- Body of the electromagnet that pulls a floating rotor down; it also carries sensors and sockets.
- Datum: pole face, depths downward; x and y seen from the back, coil leads leaving toward −y.
- Rotor: a 76 mm steel disc 0.5 mm above the face; its nut, 25.4 mm over corners, reaches 15.5 deep.
- Coil: 48.2 mm inside, 67.8 outside, 13 high.
- A 98/79 mm spacer lies on the face. Four M5 screws at radius 44, on the diagonals, come from the back.
- Height sensor: M5 × 0.5 on the axis, tip 16.1 deep, adjustable. Two 4 mm Hall sensors at (±6, −6).
- Back: ten-pole socket, M3 at (10.5, 8.25), (10.5, 29.75), 2.2 mm pegs at (15.5, 19), (5.5, 19). Two-pole socket, M3 at (−15.25, −19.5), (−26.75, −19.5), pegs at (−21, −24.5), (−21, −14.5).
- Pull: 188 N. Corrosive gas possible.
- 500 a year.

A steady ring-shaped field needs no laminations, so the yoke is turned from mild steel and nickel plated against the gas.

The coil lies in a face groove from radius 24 to 34 mm, 14 mm deep, which keeps it 1 mm below the poles. The inner pole, from radius 16.5 to 24, has 954 mm². The disc covers 905 mm² of the outer one. For 188 N the gap needs √(2μ₀ × 188/1,859 mm²) = 0.5 T. Behind the groove 8 mm of steel remains, or 2π × 24 × 8 = 1,206 mm² at radius 24, so the back carries less than the pole.

A 33 mm bore, 17 mm deep, takes the nut with 3.8 mm round its corners and 1.5 mm under it. The 5 mm floor has a fine thread, by which the height sensor is set, and two holes for the Hall sensors.

A 5 mm side hole lets the coil's leads out. Tapped and peg holes in the back place the sockets, so the magnet can be wired on the bench.

The model, in OpenSCAD:

```openscad
// Lower yoke, upside down: the pole face lies on z = 0, and depths run up to the back at z = 22.

$fn = 192;
eps = 0.01;

PULSE_R = 8.5;
HALL_D = 4;
CHANNEL_D = 5;
YOKE_R = 49;
YOKE_BORE_R = 16.5;
LOWER_YOKE_H = 22;
YOKE_FLOOR = 5;
AXIAL_COIL_R = [24, 34];
AXIAL_COIL_H = 14;
YOKE_SCREW_R = 44;
YOKE_SCREW_CLEAR = 5.5;  // M5
PROBE_M = 5;
MOUNT_FOOT = 2;
MOUNT_SCREW_M = 3;
MOUNT_SCREW_L = 6;
MOUNT_SCREW_PITCH = 0.5;
YOKE_SOCKET_L = 15;
YOKE_PLUG_PITCH = 2.5;
EAR = 7;
PEG_X = [-2.5, -12.5];
PEG_HOLE = [2.5, 2.5];  // diameter, depth

// by their poles: the mouths, on the lower yoke's back
YOKE_SOCKETS = [[10, [18, 19], 0], [2, [-21, -27], -90]];  // poles, place, angle

EAR_THREAD = MOUNT_SCREW_L - MOUNT_FOOT + 2 * MOUNT_SCREW_PITCH;

function plug_width(poles) = YOKE_PLUG_PITCH * poles / 2 + 2;

// Upright places round the axis.
module polar(r, angles) {
    for (a = angles)
        rotate([0, 0, a]) translate([0, -r, 0]) children();
}

// A drilled hole under z = 0.
module blind_hole(d, depth) {
    rotate_extrude()
        polygon([[0, eps], [0, -depth - 0.3 * d], [d / 2, -depth], [d / 2, eps]]);
}

// A blind tapped hole under z = 0, to be subtracted.
module tapped_hole(m, pitch, thread) {
    blind_hole(m - pitch, thread + 2 * pitch);
    // one ear's thread ends level with the bore's ceiling and opens into it
    translate([0, 0, -thread - eps])
        cylinder(d = m, h = thread + 2 * eps);
}

module make_ring(inner, outer, height) {
    translate([0, 0, -eps])
        linear_extrude(height + eps)
            difference() {
                circle(outer);
                circle(inner);
            }
}

// Screw taps and peg holes of one yoke socket.
module socket_holes(poles) {
    for (side = [-1, 1])
        translate([-YOKE_SOCKET_L / 2, side * (plug_width(poles) + EAR) / 2, 0])
            tapped_hole(MOUNT_SCREW_M, MOUNT_SCREW_PITCH, EAR_THREAD);
    for (x = PEG_X)
        translate([x, 0, 0])
            blind_hole(PEG_HOLE[0], PEG_HOLE[1]);
}

difference() {
    rotate_extrude()
        polygon([
            [YOKE_BORE_R, 0],
            [YOKE_R, 0],
            [YOKE_R, LOWER_YOKE_H],
            [PROBE_M / 2, LOWER_YOKE_H],
            [PROBE_M / 2, LOWER_YOKE_H - YOKE_FLOOR],
            [YOKE_BORE_R, LOWER_YOKE_H - YOKE_FLOOR]
        ]);

    make_ring(AXIAL_COIL_R[0], AXIAL_COIL_R[1], AXIAL_COIL_H);

    polar(YOKE_SCREW_R, [45, 135, 225, 315])
        translate([0, 0, -eps])
            cylinder(d = YOKE_SCREW_CLEAR, h = LOWER_YOKE_H + 2 * eps);

    // lead hole, from the coil's groove outwards
    translate([0, -AXIAL_COIL_R[1] + 1, AXIAL_COIL_H / 2])
        rotate([90, 0, 0])
            cylinder(d = CHANNEL_D, h = YOKE_R - AXIAL_COIL_R[1] + 1 + eps);

    polar(PULSE_R, [-45, 45])
        translate([0, 0, -eps])
            cylinder(d = HALL_D, h = LOWER_YOKE_H + 2 * eps);

    for (socket = YOKE_SOCKETS)
        translate([socket[1][0], socket[1][1], LOWER_YOKE_H])
            rotate([0, 0, socket[2]])
                socket_holes(socket[0]);
}
```
